- This ring turns with the shaft of a self-aligning bearing and drives two rows of 18 barrel rollers.
- Positions are from the bearing's centre, on the axis at mid-width.
- Shaft: seat 50 k5, shoulder 57 mm in diameter, fillet up to 1 mm. Ring width 23 mm.
- Rollers: 11 mm in diameter, 8 mm long, barrel radius 40 mm. Their centres lie 35.989 mm out, on lines 8.75° either side of the middle plane, with their axes square to those lines. Leave 0.011 mm of gap.
- A loose guide ring, bore 61.9 mm and 1.3 mm wide there, runs at mid-width with 0.1 mm of play on the diameter.
- The guide ring and both rows, already in their cages but for two rollers each, slide on along the axis. Those last rollers snap in from outside.
- Worst load from one roller: 6.8 kN. Greased, in dusty machinery.
- 100,000 a year, at low cost.

Two hollow raceways of radius 41.5 mm face the rollers, a little flatter than their 40 mm barrels, so that contact starts in the middle and spreads under load. They fall from a 61.8 mm land at mid-width to about 59.3 mm at the faces. With no rib in the way, the guide ring and the cages with their rollers slide on, and a grinding wheel reaches both tracks.

The land is 1.6 mm wide, enough for the guide ring's 1.3 mm bore. Between the bore's rounded corners, the wall is about 4.7 mm at its thinnest.

The material is 100Cr6 at about 61 HRC, for the 6.8 kN contacts. The ring is turned from tube, hardened, then ground on faces, bore, land and raceways, and the raceways are honed. The bore's corners are rounded over 1.8 × 2.4 mm, which clears the shaft's fillet and still leaves a flat face for the 57 mm shoulder. The raceways' outer edges have 0.3 mm chamfers.

The part in FreeCAD (millimetres):

```python
"""Inner ring."""

from math import cos, radians, sin, sqrt

import FreeCAD as App
import Part
from FreeCAD import Vector

BORE = 50  # ISO 15, for a shaft of 50 k5
WIDTH = 23
HALF = WIDTH / 2
CORNER_W, CORNER_H, CORNER_R = 1.8, 2.4, 3  # ISO 582: clears a shoulder's fillet of 1
INNER_CHAMFER = 0.3
RACE_R = 41.5  # of the outer ring's spherical raceway, and of the inner raceways' curve
LAND_D = 61.8  # between the inner raceways
CLEARANCE = 0.044  # radial, normal class, shared by four contacts and set by sorting the rollers
ROLLER_D = 11
CONTACT = 8.75  # degrees that each row leans
SIN, COS = sin(radians(CONTACT)), cos(radians(CONTACT))
INNER_CONTACT = RACE_R - CLEARANCE / 2 - ROLLER_D  # from the bearing's centre to where a roller touches this ring
RACE_CENTRE = Vector(COS, 0, SIN) * (INNER_CONTACT + RACE_R)  # of the upper inner raceway's curve

# where the upper raceway meets the land and the ring's face
land_z = RACE_CENTRE.z - sqrt(RACE_R**2 - (RACE_CENTRE.x - LAND_D / 2) ** 2)
face_r = RACE_CENTRE.x - sqrt(RACE_R**2 - (HALF - RACE_CENTRE.z) ** 2)

# the middle of the corner's arc, which bulges outwards from its chord
corner_start = Vector(BORE / 2, 0, HALF - CORNER_H)
corner_end = Vector(BORE / 2 + CORNER_W, 0, HALF)
chord = corner_end - corner_start
sagitta = CORNER_R - sqrt(CORNER_R**2 - (chord.Length / 2) ** 2)
corner_mid = (corner_start + corner_end) * 0.5 + Vector(-chord.z, 0, chord.x) * (sagitta / chord.Length)

# the upper half, mirrored
bore_mid = Vector(BORE / 2, 0, 0)
race_top = Vector(face_r, 0, HALF)
race_contact = Vector(INNER_CONTACT * COS, 0, INNER_CONTACT * SIN)
race_bottom = Vector(LAND_D / 2, 0, land_z)
land_mid = Vector(LAND_D / 2, 0, 0)
profile = [
    Part.LineSegment(bore_mid, corner_start),
    Part.Arc(corner_start, corner_mid, corner_end),
    Part.LineSegment(corner_end, race_top),
    Part.Arc(race_top, race_contact, race_bottom),  # the raceway
    Part.LineSegment(race_bottom, land_mid),
    Part.LineSegment(land_mid, bore_mid),
]
section = Part.Face(Part.Wire([curve.toShape() for curve in profile]))
half = section.revolve(Vector(0, 0, 0), Vector(0, 0, 1), 360)

top = max(half.Faces, key=lambda face: face.CenterOfMass.z)
rim = max(top.Edges, key=lambda edge: edge.Length)
half = half.makeChamfer(INNER_CHAMFER, [rim])

ring = half.fuse(half.mirror(Vector(0, 0, 0), Vector(0, 0, 1))).removeSplitter()

result = ring
Part.show(result)
```
